The top of a water-cooled grinding spindle needs an end cover that also lifts the whole 150 kg spindle and keeps its motor jacket from turning under 27 N m. Zero is the axis at the Ø220 housing's top face, which has six M6 threads on Ø200, the first at 30°; a Ø44 shaft passes through at 4000 rpm and carries an encoder ring from 17 mm up, and the jacket, just below the face, has an 8.1 mm notch in its rim at x 85.5. On top go a Ø124 cap with four M5 screws on Ø112 at 45°, an encoder head with two M3 at x ±8, y 40, and an M20 x 1.5 cable gland at x −77; an earth lead needs an M5 screw inside at x −58, y −48. The air is damp, and 40 are made a year.

Nearly everything is round and damp air reaches it, so I turn a disc from stainless 304 and drill the rest. It is Ø220, like the housing, and 15 mm thick, which stays 2 mm under the encoder ring. The Ø46 bore clears the shaft by 1 mm all round.

The jacket is held by a Ø8 pin in a reamed hole at x 85.5. At 27 N m the pin takes 27 / 0.0855 = 316 N, about 6 MPa in shear. The hole goes right through, and the pin has 14 mm of it to sit in.

The six M6 heads are sunk 6.5 mm. In lifting they carry 250 N each. Two M8 threads take eye bolts, at y ±82. An M8 eye is 36 mm across, so at y ±78 it would sweep to 60 mm from the axis as it is screwed in, and strike the cap, which reaches 62. At y ±82 the eye clears the cap by 2 mm and its Ø20 foot clears the M6 counterbores by 2.5 mm.

These threads go through to the motor space, and left open they would let damp air and drips on to the live winding. Once the spindle is in place, the eye bolts come out and an M8 x 12 set screw with thread sealant shuts each hole.

The cap's M5 threads go through. The encoder's M3 threads and the earth's M5 thread are blind; the earth screw enters from below, so its lead stays inside the motor space.

CAD program (FreeCAD, mm):

```python
"""Spindle cover."""

import math
import FreeCAD as App
import Part
from FreeCAD import Vector

UP = Vector(0, 0, 1)
DOWN = Vector(0, 0, -1)


def pm(half, about=0):
    return about - half, about + half


def grid(xs, ys, zs):
    """Every point with one of these x, y and z; each is a number or several."""
    xs, ys, zs = (v if isinstance(v, (tuple, list)) else (v,) for v in (xs, ys, zs))
    return [Vector(x, y, z) for x in xs for y in ys for z in zs]


def circle(d, count, z, start=0):
    turns = [math.radians(start + 360 * k / count) for k in range(count)]
    return [Vector(d / 2 * math.cos(a), d / 2 * math.sin(a), z) for a in turns]


def level(points, z):
    return [Vector(p.x, p.y, z) for p in points]


G14, G14_PITCH = 13.157, 1.337  # ISO 228 G1/4
PITCH = {3: 0.5, 4: 0.7, 5: 0.8, 6: 1, 8: 1.25, 10: 1.5, 12: 1.75, G14: G14_PITCH, 16: 2, 20: 2.5}
CLEAR = {3: 3.4, 4: 4.5, 5: 5.5, 6: 6.6, 8: 9, 10: 11, 12: 13.5, 16: 17.5}
COUNTERBORE = {4: 8, 5: 10, 6: 11, 8: 14, 10: 18, 12: 20}
H_COVER = 555
H_CAP = 570
HOUSING_D = 220
MOTOR_GLAND_THREAD = (20, 1.5)
JACKET_PIN_X = 85.5
JACKET_PIN_D = 8
CAP_H = 50
HOUSING_SCREWS = circle(200, 6, 0, 30)
CAP_SCREWS = circle(112, 4, CAP_H, 45)
ENCODER_SCREWS = grid(pm(8), 40, 14)
MOTOR_GLAND = Vector(-77, 0, 0)
SPINDLE_EARTH = Vector(-58, -48, 0)


def ring(outside, inside, z0, z1):
    base = Vector(0, 0, z0)
    outer = Part.makeCylinder(outside / 2, z1 - z0, base)
    return outer.cut(Part.makeCylinder(inside / 2, z1 - z0, base))


def drill(points, way, d, depth):
    return [Part.makeCylinder(d / 2, depth, p, way) for p in points]


def tap(points, way, size, depth, through=False):
    """Metric coarse and pipe threads; a blind one's core hole goes three pitches further."""
    holes = drill(points, way, size, depth)
    if not through:
        holes += drill(points, way, size - PITCH[size], depth + 3 * PITCH[size])
    return holes


def counterbore(points, way, size, depth, sink):
    return drill(points, way, CLEAR[size], depth) + drill(points, way, COUNTERBORE[size], sink)


high = H_CAP - H_COVER
cover = ring(HOUSING_D, 46, 0, high)
holes = counterbore(level(HOUSING_SCREWS, high), DOWN, 6, high, 6.5)
holes += tap(level(CAP_SCREWS, high), DOWN, 5, high, through=True)
holes += tap(level(ENCODER_SCREWS, high), DOWN, 3, 8)
holes += drill([MOTOR_GLAND], UP, MOTOR_GLAND_THREAD[0], high)
holes += drill([Vector(JACKET_PIN_X, 0, 0)], UP, JACKET_PIN_D, high)
holes += tap([SPINDLE_EARTH], UP, 5, 10)
holes += tap(grid(0, pm(82), high), DOWN, 8, high, through=True)  # for eye bolts, which turn clear of the cap; sealed set screws follow them

result = cover.cut(holes).removeSplitter()
Part.show(result)
```
